Three motor leads pass through a slot in an anodised aluminium spoke, and vibration would saw them on its edge. Please design the piece that guards them there.

Take the slot's centre on the spoke's outer face as datum. The slot is 12 mm long across the spoke and 7 mm wide along it. Its walls run parallel to the motor's axis, while the face slopes by 25°. The spoke is 18.5 mm wide here, and the arm's mount begins 6 mm up the slope.

The leads lie side by side in a flat sleeve, 9.6 x 4.6 mm with round ends, which leaves square to the sloping face. The sleeve is glued in, and sealant is laid round the outside afterwards. Expect spray, fertiliser, sun and -10 to 45 °C. 3,000 a year.

Chloroprene rubber is soft enough to spare the sleeve and stands weather and splashed chemicals. It is pressed in a two-part mould that parts under the flange, with a pin for the passage.

The passage is 9.6 x 4.6 mm, the sleeve's own outline. A foot of 11.7 x 6.7 mm enters the slot by only 0.9 mm. The slot's walls lean 25° to the foot, which shifts them by 0.4 mm over that depth; a much deeper foot would jam.

A flange of 15 x 10.4 x 1.4 mm covers the slot and gives the glue its area. It reaches 5.2 mm up the slope, short of the arm's mount.

Above it a neck tapers from 13 x 7.8 to 11.7 x 6.8 mm, ending 3.5 mm over the face. It supports the sleeve where the leads begin to bend, and its sloping sides give the sealant a surface to hold.

The part in CadQuery (millimetres):

```python
"""Grommet."""

import cadquery as cq

SLEEVE_L = 9.6
SLEEVE_W = 4.6
GROMMET_L, GROMMET_W, GROMMET_T, GROMMET_CORNER = 15, 10.4, 1.4, 4
NECK_ROOT, NECK_TIP, NECK_H = (13, 7.8), (11.7, 6.8), 3.5
GROMMET_FOOT, GROMMET_FOOT_H = (11.7, 6.7), 0.9


def make_grommet():
    grommet = (
        cq.Workplane("XY")
        .box(GROMMET_W, GROMMET_L, GROMMET_T, centered=(True, True, False))
        .edges("|Z")
        .fillet(GROMMET_CORNER)
        .faces(">Z")
        .edges()
        .fillet(0.8)
    )
    neck = (
        cq.Workplane("XY", origin=(0, 0, GROMMET_T))
        .slot2D(*NECK_ROOT, angle=90)
        .workplane(offset=NECK_H - GROMMET_T)
        .slot2D(*NECK_TIP, angle=90)
        .loft()
    )
    foot = cq.Workplane("XY").slot2D(*GROMMET_FOOT, angle=90).extrude(-GROMMET_FOOT_H)
    sleeve = (
        cq.Workplane("XY")
        .slot2D(SLEEVE_L, SLEEVE_W, angle=90)
        .extrude(NECK_H, both=True)
    )
    return grommet.union(neck).union(foot).cut(sleeve)


result = make_grommet()
```
